- Carriage plate of a loader: it spans two guides and carries the reach slide. Datum: carriage middle; y = 0 on the main guide's axis.
- Main saddle, 90 long and 76 wide: M4 threads at (±40, -33.5) and (±20, 33.5); 4 mm dowels, 5 proud, at (0, ±33.5). Their pitch varies by up to ±0.09 mm.
- Second guide's riser, 90 x 44, at y -189: M4 at (±40, -189 ±12). It must find its own line. Its top stands about 0.5 mm lower than the saddle's, and a shim cut to the gap fills that.
- Reach slide on top, 70 wide, from y -242 to 22, with a drive up to 52 wide that runs on to y -334, bolted on before the bridge goes down: M4 threads in its back at x ±23, y -200, -110 and -20; dowels at (-23, -180) and (23, -40).
- Chain bracket below: M4 at (45, -276) and (45, -230). Junction box above: M4 at (42, -242) and (42, -212).
- Load: 11 kg. 10 a year.

The reach slide comes already bolted on, so every screw into the guides must be reachable beside it. At x ±40 their heads clear the 70 mm slide, and a tab behind its end takes the last two. The slide's own screws come from below, with their heads sunk.

I mill the plate from 6061-T6, 12 mm thick and 104 wide at most. Between saddle and riser it spans 129 mm; 108 N in the middle bends it by about 0.005 mm.

Two round holes can't take a dowel pitch that varies by 0.09 mm. The rear dowel therefore enters a reamed 4.02 mm hole, which sets the place. The front one enters a slot 6 long and 4.04 wide that points at the hole: it stops the plate from turning and gives way along its length. The riser gets no dowels, only 4.5 mm holes round M4 screws, so the second guide isn't forced sideways.

The part in CadQuery (millimetres):

```python
"""Bridge. Of the two guides only the main one is dowelled to it: the second finds its own line in the play of the riser's screws.
y = 0 lies 26 mm behind the main guide's axis, so y here is the brief's y less 26; z = 0 is the underside."""

import cadquery as cq

CLEAR = {2.5: 2.9, 3: 3.4, 4: 4.5, 5: 5.5}
SINK_D = {3: 6.2, 4: 7.8, 5: 9.5}
SINK = {3: 3.5, 4: 4.5, 5: 5.5}
LEAD_IN = 0.5
DOWEL_L = 10
DOWEL_PILOT = 3.8
SLIDING = 4.02
DOWEL_SLOT = (6, 4.04, 6)  # length, width and depth of the milled slot that takes one dowel of a pair
SUPPORT_Y = -215
X_Y = -26
SADDLE_W = 76
WING_GAP = 58
BRIDGE_T, BRIDGE_LEFT, BRIDGE_FAR, BRIDGE_KNEE, BRIDGE_NECK, BRIDGE_TAB, BRIDGE_SCREW, TAB_SCREW = 12, -46, 12, -270, 20, 27, 40, 20
CHAIN_Y = -279
CHAIN_SCREW = 23
CHAIN_MOVING_X = 45
LONG = 300
SHORT = 250
BACK_SCREWS = {LONG: (110, 190, 270), SHORT: (35, 125, 215)}
BACK_GAUGE, BACK_DOWEL = 46, 20
END_T = 7
SIDE_X = 58
Y_START = -261
BOX_FROM = -61
BOX_SCREWS = [(42, -7), (42, 23)]


def grid(a, b, x=0, y=0):
    """The corners of a rectangle a x b about (x, y)."""
    return [(x + i * a / 2, y + j * b / 2) for i in (-1, 1) for j in (-1, 1)]


WING_DOWELS = [(0, s * (SADDLE_W + WING_GAP) / 4) for s in (-1, 1)]
WING_SCREWS = [(s * x, side * (SADDLE_W + WING_GAP) / 4) for x, side in ((BRIDGE_SCREW, -1), (TAB_SCREW, 1)) for s in (-1, 1)]
RISER_SCREWS = grid(2 * BRIDGE_SCREW, 24)
BRIDGE_SCREWS = [(x, X_Y + y) for x, y in WING_SCREWS] + [(x, SUPPORT_Y + y) for x, y in RISER_SCREWS]
CHAIN_MOVING = [(CHAIN_MOVING_X, CHAIN_Y + s * CHAIN_SCREW) for s in (-1, 1)]
BRIDGE_DOWELS = [(x, X_Y + y) for x, y in WING_DOWELS]


def back_dowels(length):
    return [(-BACK_GAUGE / 2, BACK_SCREWS[length][0] + BACK_DOWEL), (BACK_GAUGE / 2, BACK_SCREWS[length][-1] - BACK_DOWEL)]


def ream(body, side, points, d):
    """A blind one whose pilot hole runs on; a pressed dowel stops on the step."""
    depth = DOWEL_L / 2 + 1
    body = body.copyWorkplane(side).pushPoints(points).cskHole(d, d + 0.6, 90, depth)
    return body.copyWorkplane(side).pushPoints(points).hole(DOWEL_PILOT, depth + 0.6)


def counterbore(body, side, points, m):
    return body.copyWorkplane(side).pushPoints(points).cboreHole(CLEAR[m], SINK_D[m], SINK[m])


top = cq.Workplane("XY", origin=(0, 0, BRIDGE_T))
underside = cq.Workplane(cq.Plane(origin=(0, 0, 0), xDir=(-1, 0, 0), normal=(0, 0, -1)))  # its x runs towards -x

near, far = Y_START + BOX_FROM, Y_START + SHORT + END_T
outline = [(SIDE_X, near, 0), (SIDE_X, far, 2), (BRIDGE_TAB, far, 8), (BRIDGE_TAB, BRIDGE_FAR, 2), (BRIDGE_LEFT, BRIDGE_FAR, 2),
           (BRIDGE_LEFT, BRIDGE_KNEE, 2), (BRIDGE_NECK, BRIDGE_KNEE, 8), (BRIDGE_NECK, near, 2)]
piece = cq.Workplane("XY").polyline([(x, y) for x, y, _ in outline]).close().extrude(BRIDGE_T)
for x, y, radius in outline:
    if radius:
        piece = piece.edges("|Z").edges(cq.selectors.NearestToPointSelector((x, y, BRIDGE_T / 2))).fillet(radius)

piece = counterbore(piece, top, BRIDGE_SCREWS + CHAIN_MOVING, 4)
piece = counterbore(piece, underside, [(s * BACK_GAUGE / 2, Y_START + y) for s in (-1, 1) for y in BACK_SCREWS[SHORT]], 4)
piece = piece.copyWorkplane(top).pushPoints([(x, Y_START + y) for x, y in BOX_SCREWS]).hole(4)
piece = ream(piece, underside, BRIDGE_DOWELS[1:], SLIDING)

# A blind slot along y, with its lead-in. Its flanks clock the piece, and its length takes up the error of the dowels' pitch.
length, width, depth = DOWEL_SLOT
slot_x, slot_y = BRIDGE_DOWELS[0]
piece = piece.copyWorkplane(underside).pushPoints(BRIDGE_DOWELS[:1]).slot2D(length, width, 90).cutBlind(-depth)
piece = piece.edges(
    cq.selectors.BoxSelector(
        (slot_x - width, slot_y - length, -0.1), (slot_x + width, slot_y + length, 0.1), boundingbox=True
    )
).chamfer(LEAD_IN)

piece = ream(piece, top, [(x, Y_START + y) for x, y in back_dowels(SHORT)], SLIDING)

result = piece
```
